A patrol robot's drive wheel must follow the floor. This arm carries its gear motor and swings under the deck. Datum: robot centre at floor level, x outward, y lengthwise, z up.

- Pivot: 8 mm pin along y at x 14, z 103, in bushes of 10 mm outside diameter with 1 mm flanges. The fixed lugs' inner faces are 107 mm apart; leave 1 mm of end play.
- Gear motor on the line y 0, z 75: up to 57 mm across from x 8 to 98, with a 62 mm square flange ending at x 150. Leads leave toward -y at x 15, 35 and 73.
- It carries a mild steel end plate at x 150, and a steel spring seat with its top at z 71, x 104 to 150, y 36 to 91.
- Deck underside at z 130; swing 3.6° each way.
- Worst load: 300 N up at the tyre, x 200, while a stop at x 123, y 72 bears.
- 20 a year, indoors.

The arm has to straddle a motor, reach two bushes and take welded plates. A channel of 3 mm S235, laser cut with two bends, does all three.

- **Width:** 107 less two flanges and 1 mm of play gives 104 mm outside.
- **Height:** the web's top is at z 118, which clears the motor by 11.5 mm and stays under the deck at full swing.
- **Legs:** they reach down to z 71 at the outer end, where one of them stands on the spring seat. Inboard of x 92 they stop at z 91, so that the leads can leave sideways.
- **Strength:** the stop takes 300 x 186 / 109 = 512 N. As it sits 72 mm off the centre line, the bush on that side carries 460 N. At x 92, the end of the shallow part, that is 460 x 78 = 36 N m on one leg with half the web (591 mm³), or 61 MPa.
- **Pivot holes:** both 10 mm seats are reamed in line after bending and after the plates are welded on, as the welds pull the legs, so that the pin turns freely.

The part in FreeCAD (millimetres):

```python
"""Swing arm. A channel over the gear motor; the drive's bracket closes its outer end."""

import FreeCAD as App
import Part
from FreeCAD import Vector

STEEL_T = 3
PIVOT_X = 14
PIVOT_Z = 103
BUSH_D = 10
CHANNEL_W, CHANNEL_END, CHANNEL_TOP = 104, 4, 118
SEAT_X = 104
SEAT_Z = 71
GEARBOX_X = 150
Y = Vector(0, 1, 0)


def block(width, top, r):
    """A block as long as the channel, its two long top edges rounded to r."""
    box = Part.makeBox(GEARBOX_X - CHANNEL_END, width, top - SEAT_Z, Vector(CHANNEL_END, -width / 2, SEAT_Z))
    edges = [e for e in box.Edges
             if abs(e.CenterOfMass.z - top) < 0.01 and abs(abs(e.CenterOfMass.y) - width / 2) < 0.01]
    return box.makeFillet(r, edges)


near = CHANNEL_END - 1
arm = block(CHANNEL_W, CHANNEL_TOP, 2 * STEEL_T).cut(
    block(CHANNEL_W - 2 * STEEL_T, CHANNEL_TOP - STEEL_T, STEEL_T))

points = [(near, SEAT_Z), (SEAT_X, SEAT_Z), (SEAT_X - 12, PIVOT_Z - 12), (near, PIVOT_Z - 12)]
outline = Part.makePolygon([Vector(x, -CHANNEL_W, z) for x, z in points + points[:1]])
arm = arm.cut(Part.Face(outline).extrude(Y * (2 * CHANNEL_W)))  # way for the motor's leads

arm = arm.cut(Part.makeCylinder(BUSH_D / 2, 2 * CHANNEL_W, Vector(PIVOT_X, -CHANNEL_W, PIVOT_Z), Y))

result = arm.removeSplitter()
Part.show(result)
```
